Each end cap of a small air cylinder is held by two screws that sit exactly where the customer's M5 mounting screws must go, so each must also accept an M5 screw from outside, along its own axis. The seat in the cap is 11.5 mm across and 7 mm deep, and nothing may stand out of it. Below the seat, an 8.6 mm hole runs through 4.5 or 5 mm of cap to an M8 × 1 thread in the aluminium barrel, 12.5 mm deep in a 15.5 mm hole. Tightening torque is 4.5 N m. Air pressure and blows on the cylinder's pin add up to about 600 N per screw. The lines are indoors. We need 20,000 a year.

At 20,000 a year, cold heading in 23MnB4 with a rolled thread suits this screw; it is then drilled, tapped M5, hardened to class 8.8 and zinc plated.

The head is 10.5 mm across and 6.8 mm high, 0.2 mm below the face. The drive must let an M5 screw pass, so it is a wide socket, twelve-pointed, 7.1 mm across flats and 4.3 mm deep, for a 7 mm hexagon bit. A cone at its floor guides the M5 screw into the thread.

A 15 mm shank reaches at least 10 mm into the aluminium. The bore leaves about 16 mm² at the root of the M8 thread. Tightening gives roughly 4.5 / (0.2 × 0.008) = 2.8 kN, or 170 MPa, far under the 640 MPa of class 8.8 and well above the 600 N that tries to part the joint.

CAD program (CadQuery, mm):

```python
"""Hollow screw. Holds a cap and offers an M5 mounting thread. The head bears on z = 0."""

import math
import cadquery as cq

BREAK = 0.2  # broken edges
M5 = 5
M8, M8_PITCH = 8, 1  # fine thread, into the barrel
SEAT_DEPTH = 7
HEAD_D, HEAD_CHAMFER = 10.5, 0.5
HEAD_H = SEAT_DEPTH - BREAK
SOCKET_AF, SOCKET_DEPTH = 7.1, 4.3  # double hexagon, for a 7 mm hexagon bit
SOCKET_MOUTH, SOCKET_LEAD = 8.3, 0.6
SOCKET_CONE = 0.9
SHANK_L = 15
NECK_L = 2  # unthreaded, at the rolling diameter
NECK_D = M8 - 0.65 * M8_PITCH
SCREW_POINT = 0.7


def half_section(points):
    """A sketch through (radius, z) points, to be revolved about z."""
    return cq.Workplane("XZ").polyline(points).close()


def socket_corners():
    """The corners of two hexagons, turned 30 degrees against each other."""
    outer = SOCKET_AF / 2 / math.cos(math.radians(30))
    inner = SOCKET_AF / 2 / math.cos(math.radians(15))
    return [((inner if k % 2 else outer) * math.cos(math.radians(15 * k)), (inner if k % 2 else outer) * math.sin(math.radians(15 * k))) for k in range(24)]


head, mouth, floor = HEAD_D / 2, SOCKET_MOUTH / 2, HEAD_H - SOCKET_DEPTH

screw = half_section([
    (0, -SHANK_L), (M8 / 2 - SCREW_POINT, -SHANK_L), (M8 / 2, SCREW_POINT - SHANK_L), (M8 / 2, -NECK_L), (NECK_D / 2, -NECK_L), (NECK_D / 2, -BREAK),
    (NECK_D / 2 + BREAK, 0), (head - BREAK, 0), (head, BREAK), (head, HEAD_H - HEAD_CHAMFER), (head - HEAD_CHAMFER, HEAD_H), (0, HEAD_H),
]).revolve(360, (0, 0, 0), (0, 1, 0))

socket = cq.Workplane("XY", origin=(0, 0, floor)).polyline(socket_corners()).close().extrude(SOCKET_DEPTH)
lead = half_section([
    (0, HEAD_H), (mouth, HEAD_H), (mouth - SOCKET_LEAD, HEAD_H - SOCKET_LEAD), (0, HEAD_H - SOCKET_LEAD),
]).revolve(360, (0, 0, 0), (0, 1, 0))
bore = half_section([
    (0, floor), (M5 / 2 + SOCKET_CONE, floor), (M5 / 2, floor - SOCKET_CONE), (M5 / 2, -SHANK_L), (0, -SHANK_L),
]).revolve(360, (0, 0, 0), (0, 1, 0))

result = screw.cut(socket).cut(lead).cut(bore)
```
